- Shaft of a small outrunner motor that drives a propeller directly, in open air and rain. Datum: top face of the upper bearing, z up.
- Bearings 6 x 15 x 5 mm at z = -5 to 0 and -15 to -10, pressed on from below. Their inner rings end at 8.9 mm in diameter.
- Below them come a 2 mm spacer ring and a DIN 6799 clip for a 5 mm groove, with 0.2 mm of play.
- The fixed motor base reaches z = 1 and has a 13 mm hole there.
- The rotor bell has an 18 mm register and rests on the shaft at z = 4.7. Bell hub, propeller and clamp disc stack 8.8 mm above that.
- Two M3 x 12 screws, 12 mm apart, clamp the stack; the propeller centres on 4 mm.
- Thrust 30 N upward; torque 0.9 N m between bell and propeller.
- 400 needed yearly.

Bearing seats and bell register must run true to each other, so they are turned in one chucking. I choose 303 stainless: it cuts freely, stands rain, and holds a thread that is undone whenever a propeller is changed.

The bearing seat is 6 mm with a light press. Above it an 8 mm shoulder bears on the inner ring only, since that ring ends at 8.9 mm, and it passes the base's 13 mm hole freely.

The flange is 18 mm across and 3.2 mm thick, with its underside 0.5 mm clear of the base. The clamp screws have 3.2 mm left after the stack, so they use the flange's full thickness. Torque passes from bell to propeller through the clamped faces and never enters the thin part of the shaft.

A 4 mm pilot centres the propeller. At the clip's groove 30 N on a 5 mm core is only 1.5 MPa.

CAD program (FreeCAD, mm):

```python
"""Rotor shaft, z up. The brief's datum, the top face of the upper bearing, is at z = 24 here."""

import FreeCAD as App
import Part
from FreeCAD import Vector

SIDES = (1, -1)
LEAD_IN = 0.5
BEARING_BORE = 6
BEARING_W = 5
BEARING_ZS = (9, 19)
SHAFT_END, SHAFT_SHOULDER_D, SHAFT_FLANGE_D, SHAFT_FLANGE_Z, SHAFT_PILOT_D, SHAFT_TOP = 4.8, 8, 18, (25.5, 28.7), 4, 36
SHAFT_K5 = 0.004
SPACER_T = 2
CLIP_GROOVE_D = 5
CLIP_T = 0.7
CLIP_PLAY = 0.2
PROP_SCREW_R = 6
UP = Vector(0, 0, 1)
PROP_HOLES = [(s * PROP_SCREW_R, 0) for s in SIDES]


def posts(places, d, z0, z1):
    """A cylinder along z of each place, from z0 to z1."""
    return [Part.makeCylinder(d / 2, abs(z1 - z0), Vector(x, y, min(z0, z1))) for x, y in places]


def turned(profile):
    """A (radius, station) profile, revolved about z."""
    points = [Vector(r, 0, z) for r, z in profile]
    face = Part.Face(Part.makePolygon(points + points[:1]))
    return face.revolve(Vector(0, 0, 0), UP, 360)


CLIP_Z = BEARING_ZS[0] - CLIP_PLAY - SPACER_T - CLIP_T


def shaft_profile():
    """From the lower end; the propeller's screws clamp the bell on the flange."""
    r, shoulder, flange, pilot = (BEARING_BORE + SHAFT_K5) / 2, SHAFT_SHOULDER_D / 2, SHAFT_FLANGE_D / 2, SHAFT_PILOT_D / 2
    seat, (under, top) = BEARING_ZS[1] + BEARING_W, SHAFT_FLANGE_Z
    return [(r - 0.3, SHAFT_END), (r, SHAFT_END + 0.3), (r, seat), (shoulder, seat), (shoulder, under), (flange, under), (flange, top - 0.3), (flange - 0.3, top),
            (pilot, top), (pilot, SHAFT_TOP - LEAD_IN), (pilot - LEAD_IN, SHAFT_TOP)]


def make_rotor_shaft():
    shaft = turned([(0, SHAFT_END), *shaft_profile(), (0, SHAFT_TOP)])
    groove = turned([(CLIP_GROOVE_D / 2, CLIP_Z - 0.05), (5, CLIP_Z - 0.05), (5, CLIP_Z + CLIP_T), (CLIP_GROOVE_D / 2, CLIP_Z + CLIP_T)])
    return shaft.cut([groove, *posts(PROP_HOLES, 3, *SHAFT_FLANGE_Z)])


result = make_rotor_shaft()
Part.show(result)
```
